Please design the repeating sheet of a servo rotor's core. The finished core is 26 mm long and pressed on a shaft seat of 16.04 mm, with no key.

Ten magnets sit round it, equally spaced. Each has a flat base 6.5 mm wide, 11.4 mm from the axis, and sides that flare outward by 18° each. They are glued on, and the core should place them while the glue sets. The magnets reach 14 mm radius, and nothing of the core may pass 13 mm.

Peak torque is 1.92 Nm, about 17 N at each magnet's base. The rotor turns at up to 5,000 rpm at about 100 °C, and the stator's slots make the flux in the core ripple. The sheets must come to the press as one handled piece. A separate end sheet closes each core; we need 2.55 million of the repeating sheet a year.

Rippling flux would drive eddy currents in a solid core, so I use insulated 0.5 mm electrical steel, blanked in a progressive die. Fifty-one sheets and the end sheet make 26 mm.

The bore is 16 mm, which gives 0.04 mm of interference on the shaft. Ten flats lie 11.4 mm from the axis, each 6.6 mm wide for a 6.5 mm magnet. Between them stand short nibs that reach 12.4 mm radius. The magnets' flare leaves these nibs parallel and about 0.8 mm wide, more than the sheet's thickness, so they can be punched. They only place the magnets; glue carries the 17 N.

Five half-sheared pegs, 1.2 mm across and 0.25 mm high, press into the pits of the next sheet, so the die delivers a finished pack. They lie on a 20 mm circle in line with alternate nibs, where the ring is deepest.

CAD program (CadQuery, mm):

```python
"""Rotor lamination."""

from math import cos, radians, sin, tan
import cadquery as cq

SHEET = 0.5
INTERLOCK_D, INTERLOCK_H, INTERLOCK_TIGHT = 1.2, 0.25, 0.02  # half-sheared pegs, by which the die stacks the sheets into packs
POLES = 10
ROTOR_D = 28
MAGNET_SEAT = 11.4
MAGNET_W = 6.5
NIB_D = 24.8
CORE_BORE = 16
ROTOR_INTERLOCK_PCD = 20


def turned(point, angle):
    """A point turned about the axis."""
    c, s = cos(radians(angle)), sin(radians(angle))
    return (point[0] * c - point[1] * s, point[0] * s + point[1] * c)


def circle_of(pcd, count, start=0):
    return [turned((pcd / 2, 0), start + 360 / count * k) for k in range(count)]


def slope(angle):
    return tan(radians(angle))


def half_sheared(blank, thickness, points, across, high, tight=0):
    """A sheet with pegs pushed up out of it, each over a pit of its own size."""
    pegs = cq.Workplane("XY", origin=(0, 0, thickness)).pushPoints(points).circle((across + tight) / 2).extrude(high)
    pits = cq.Workplane("XY").pushPoints(points).circle(across / 2).extrude(high)
    return blank.union(pegs).cut(pits)


ROTOR_INTERLOCKS = circle_of(ROTOR_INTERLOCK_PCD, POLES // 2, 180 / POLES)


def pole_wedge(width):
    """A magnet's place: width at its flat, and flaring, so that the nibs between the poles are parallel."""
    top = width / 2 + (ROTOR_D / 2 + 1 - MAGNET_SEAT) * slope(180 / POLES)
    return [(MAGNET_SEAT, -width / 2), (ROTOR_D / 2 + 1, -top), (ROTOR_D / 2 + 1, top), (MAGNET_SEAT, width / 2)]


def rotor_outline():
    """Ten flats for the magnets, with a nib between each two"""
    outline = cq.Sketch().circle(NIB_D / 2).circle(CORE_BORE / 2, mode="s")
    wedge = pole_wedge(MAGNET_W + 0.1)
    for k in range(POLES):
        corners = [turned(point, 360 / POLES * k) for point in wedge]
        outline = outline.polygon(corners + corners[:1], mode="s")
    return outline


sheet = cq.Workplane("XY").placeSketch(rotor_outline()).extrude(SHEET)

result = half_sheared(sheet, SHEET, ROTOR_INTERLOCKS, INTERLOCK_D, INTERLOCK_H, INTERLOCK_TIGHT)
```
